At the shoulder of a robot arm, a hollow trunnion is needed to carry the arm's second bearing while wires and the motor's tail pass through it. Datum: floor of the recess in the aluminium arm, z outward, in mm.

- Arm: recess 100 across and 3 deep, opening 80, six M3 threads on an 86 circle, at 0°, 60° and so on.
- Bearing: 100 x 125 x 13, pressed into the outer cheek from z = 8 to 21. Its inner ring must be free to float endways, but must not walk off.
- The cheek's inner face is at z = 4.5, with a hole 115 across.
- A plastic wire sleeve, 92.4 across, stands inside on a floor at z = 4 and is held by three M3 screws on the 86 circle, at 30°, 150° and 270°. Pockets in its underside, 9 across and 3.5 deep, clear the heads of the six screws to the arm, and its rim covers the trunnion's end from z = 26.8.

Radial load: up to 1.3 kN. The joint swings 90° each way and may run 40 K warmer than it was assembled. One per arm, 200 a year.

The float depends on a clearance of 0.025 mm between ring and bearing. An aluminium ring, 40 K warmer, would outgrow the steel bearing by at least 100 x 9.7e-6 x 40 = 0.039 mm and lock it. C45 grows with the bearing, so I turn the ring from hollow steel bar, then drill and blacken it.

From the arm outward:

- A 99.97 mm pilot centres it in the recess.
- A foot 4 mm thick, with an 80 mm opening, takes the six screws to the arm. The three threads for the sleeve lie between them.
- A 106 mm collar ends 0.3 mm before the bearing.
- The 99.975 mm seat carries the bearing.
- A groove beyond it takes a light snap ring, again with 0.3 mm of room, which only keeps the bearing from walking off.

Inside, the bore opens to 93 mm for the sleeve. That leaves 3.5 mm of wall under the bearing and 2.5 mm at the groove.

The model, in CadQuery:

```python
"""J2 ring."""

import cadquery as cq

CLEAR = {3: 3.4, 4: 4.5, 5: 5.5, 6: 6.6, 8: 9, 10: 11}
LEAD = 0.5
PILOT_PLAY = 0.03
RING_RECESS = 3
FLOAT, SLIDE = 0.3, 0.025

# Second bearing of a forked joint, with its hollow ring; z = 0 is the foot of the ring.
bore, width = 100, 13
pilot, collar, collar_length = 100 - PILOT_PLAY, 106 - PILOT_PLAY, 8
groove, clip, land = 98, 2, 3.5
inside, opening, foot = 93, 80, 4
pcd = 86

seat = bore - SLIDE
length = collar_length + width + clip + land
start = collar_length + width + FLOAT
end = start + clip + 0.15

ring = (
    cq.Workplane("XZ")
    .polyline([
        (opening / 2 + LEAD, 0),
        (pilot / 2 - LEAD, 0),
        (pilot / 2, LEAD),
        (pilot / 2, RING_RECESS + 0.5),
        (collar / 2, RING_RECESS + 0.5),
        (collar / 2, collar_length - FLOAT),
        (seat / 2, collar_length - FLOAT),
        (seat / 2, length - LEAD),
        (seat / 2 - LEAD, length),
        (inside / 2 + LEAD, length),
        (inside / 2, length - LEAD),
        (inside / 2, foot),
        (opening / 2 + LEAD, foot),
        (opening / 2, foot - LEAD),
        (opening / 2, LEAD),
    ])
    .close()
    .revolve(360, (0, 0), (0, 1))
)

clip_groove = (
    cq.Workplane("XY", origin=(0, 0, start))
    .circle(collar / 2)
    .circle(groove / 2)
    .extrude(end - start)
)
screw_holes = (
    cq.Workplane("XY")
    .polarArray(pcd / 2, 0, 360, 6)
    .circle(CLEAR[3] / 2)
    .extrude(foot)
)
# M3, tapped through
sleeve_holes = (
    cq.Workplane("XY")
    .polarArray(pcd / 2, 30, 360, 3)
    .circle(3 / 2)
    .extrude(foot)
)

result = ring.cut(clip_groove).cut(screw_holes).cut(sleeve_holes)
```
